Please design the conductor that joins two wires in a rail-mounted terminal block. It carries 30 A steadily and 720 A for one second. Measure x from the block's middle and z from the rail's lips.

Wires up to 4.4 mm across come down through (-36.2, 10.1), leaning outward 35° from upright, and through (36.7, 9.4), leaning 32°. At each, a strip spring looped round a post at (-33.8, 19.9) or (33.7, 19.0) reaches down with legs up to 4.4 mm wide. It needs one wall to press the wire on, with up to 60 N, and an opposite wall to brace against.

A test socket with a 2.5 mm tail stands at (23.8, 17.4), leaning 32°. Jumper prongs 1 mm thick pass through at (-16.9, 22.9) and (16.7, 21.1), parallel to the wire on their side. The housing is 7.1 mm deep and will be shaped round your part. We need 300,000 a year, and they must not tarnish at the contacts.

One strip of copper ETP, 1.2 x 6.8 mm, makes the whole path with no joints. That is 8.2 mm², or 3.7 A/mm² at 30 A. At this volume it is punched, bent and tinned.

The ramps slope 35° and 32°, so the socket and prongs meet them squarely. The ends slope 15° less. Each end carries a collar with an opening 4.7 mm wide, and its outer wall leans 15° to lie along the wire.

The collar reaches up to 4.5 mm below the top face. A flap from a central slit is only 2.35 mm long, so it is ironed from 1.2 to 0.6 mm thick, which doubles its length. A 0.9 mm radius leads the wire in.

The 2.6 mm rivet hole leaves 5 mm² of copper, and each 2 x 1.8 mm slot leaves 6 mm². The ramp slots are pierced upright and still leave 1.6 mm clear for the prong. The left ramp has a matching rivet hole, and the level middle has two more slots.

The part in build123d (millimetres):

```python
"""Current bar."""

from math import cos, radians, sin, tan
from build123d import *

CORNER = 0.25
BAR_T, BAR_R, END_L = 1.2, 1.2, 13.6
BAR_W = 6.8
LEFT, RIGHT = SIDES = (-1, 1)
KNEE = {LEFT: (-28.9, 15.2), RIGHT: (29.1, 14.1)}  # where each end meets its ramp
SLOPE = {LEFT: 20, RIGHT: 17}
RAMP_TURN = 15  # the ramps are steeper than the ends by this
RAMP_L = {LEFT: 17.7, RIGHT: 18}
VALLEY_Z, VALLEY_SLOPE = 18.6, 55
SLOT, SLOT_R, VALLEY_SLOTS_X = (2, 1.8), 0.6, (-5.3, 8)  # 6 mm2 of copper stay beside each slot
JUMPER_AT = -14.2  # a slot in each ramp takes the sprung prong of a jumper, 1 thick
SOCKET_AT, RIVET_HOLE = -6.3, 2.6
WINDOW_FROM, WINDOW_TO, CONTACT_LEAN = 3, 11.8, RAMP_TURN
WINDOW_W, WINDOW_R, COLLAR_T, LEAD_IN_R = 4.7, 0.3, 0.6, 0.9
HEEL_LEAN = SLOPE[LEFT]  # the inner wall stands along the press stroke
COLLAR_H, LOBE_H, CONTACT_H = 3.6, 4.7, 3.9  # thin wires lie on the contact wall, thick ones on its lower edge
COLLAR_RIM = [(2, -COLLAR_H), (5.4, -COLLAR_H, 1.5), (7.7, -LOBE_H, 1.5), (9.5, -COLLAR_H, 1.5), (10.7, -CONTACT_H, 1.5), (END_L, -CONTACT_H)]
COIN_DEPTH, COIN = 0.1, [(6, -2.2), (8.6, -2.2), (10.5, -7.4), (6, -7.4)]  # on both side walls


def end_plane(side, turn=0):
    """Origin at the knee, x outward along the bar's end, y up from its top face."""
    a = radians(SLOPE[side] + turn)
    return Plane((KNEE[side][0], 0, KNEE[side][1]), (side * cos(a), 0, -sin(a)), (0, -side, 0))


def over(side, along, height, turn=RAMP_TURN, y=0):
    """A plane parallel to the ramp, or with no turn to the end."""
    p = end_plane(side, turn)
    return Plane(p.from_local_coords((along, height)) + (0, y, 0), p.x_dir, p.y_dir)


def on_end(side, points, turn=0):
    """Corners given along and over the bar's end, as x and z."""
    places = [end_plane(side, turn).from_local_coords(p[:2]) for p in points]
    return [(q.X, q.Z, *p[2:]) for p, q in zip(points, places)]


def on_ramp(side, points):
    return on_end(side, points, RAMP_TURN)


def profile(points, radius=CORNER):
    """A face with rounded corners; a third number is that corner's own radius."""
    with BuildSketch(mode=Mode.PRIVATE) as sketch:
        with BuildLine():
            FilletPolyline([p[:2] for p in points], radius=[(*p, radius)[2] for p in points], close=True)
        make_face()
    face = sketch.face()
    return face if face.normal_at().Z > 0 else -face


def bar_line(drop, reach=END_L):
    """The corners of the bar, this far under its top face."""
    halves = []
    for side in SIDES:
        peak = SLOPE[side] + RAMP_TURN + VALLEY_SLOPE
        x, z = on_ramp(side, [(-RAMP_L[side], 0)])[0]
        run = (z - VALLEY_Z) / tan(radians(VALLEY_SLOPE)) - drop * tan(radians(VALLEY_SLOPE / 2))
        halves.append([*on_end(side, [(reach, -drop), (-drop * tan(radians(RAMP_TURN / 2)), -drop, BAR_R + drop)]),
                       *on_ramp(side, [(drop * tan(radians(peak / 2)) - RAMP_L[side], -drop, BAR_R + BAR_T - drop)]),
                       (x - side * run, VALLEY_Z - drop, BAR_R + drop)])
    return halves[0] + halves[1][::-1]


def collar_plug(side, wall, top, bottom):
    """The collar's opening between two depths, grown by a wall."""
    heel, lean = radians(HEEL_LEAN), radians(CONTACT_LEAN)
    with BuildPart(mode=Mode.PRIVATE) as plug:
        for depth in (top, bottom):
            start = WINDOW_FROM + depth * tan(heel) - wall / cos(heel)
            end = WINDOW_TO - depth * tan(lean) + wall / cos(lean)
            with BuildSketch(over(side, (start + end) / 2, -depth, turn=0)):
                RectangleRounded(end - start, WINDOW_W + 2 * wall, WINDOW_R + wall)
        loft()
    return plug.part


def coins(side):
    """What is coined out of the collar's two side walls."""
    face = profile(COIN)
    return [Solid.extrude(end_plane(side).offset(way * (WINDOW_W / 2 + COLLAR_T - COIN_DEPTH)) * face, end_plane(side).z_dir * way * COLLAR_T) for way in (-1, 1)]


def bar_slots():
    """The middles of the valley's slots and the jumper slots."""
    return [Vector(x, 0, VALLEY_Z) for x in VALLEY_SLOTS_X] + [over(side, JUMPER_AT, -BAR_T / 2).origin for side in SIDES]


with BuildPart() as bar:
    with BuildSketch(Plane.XZ):
        add(profile(bar_line(0) + bar_line(BAR_T)[::-1], 0))
    extrude(amount=BAR_W / 2, both=True)
    for side in SIDES:
        # Collar
        add(collar_plug(side, COLLAR_T, BAR_T / 2, LOBE_H + 0.5))
        fillet(bar.edges(Select.NEW), WINDOW_R)
        add(collar_plug(side, 0, -BAR_T, LOBE_H + 1), mode=Mode.SUBTRACT)
        fillet(bar.edges(Select.NEW).group_by(over(side, 0, 0, turn=0).location.z_axis)[-1], LEAD_IN_R)
        add(coins(side), mode=Mode.SUBTRACT)
        # Lobed rim
        with BuildSketch(end_plane(side)):
            add(profile([*COLLAR_RIM, (END_L, -2 * LOBE_H), (2, -2 * LOBE_H)], 0))
        extrude(amount=BAR_W, both=True, mode=Mode.SUBTRACT)
        # Rivet hole
        with Locations(over(side, SOCKET_AT, -BAR_T / 2)):
            Cylinder(RIVET_HOLE / 2, 2 * BAR_T, mode=Mode.SUBTRACT)
    with BuildSketch(*map(Plane, bar_slots())):
        RectangleRounded(*SLOT, SLOT_R)
    extrude(amount=2 * BAR_T, both=True, mode=Mode.SUBTRACT)

result = bar.part
```
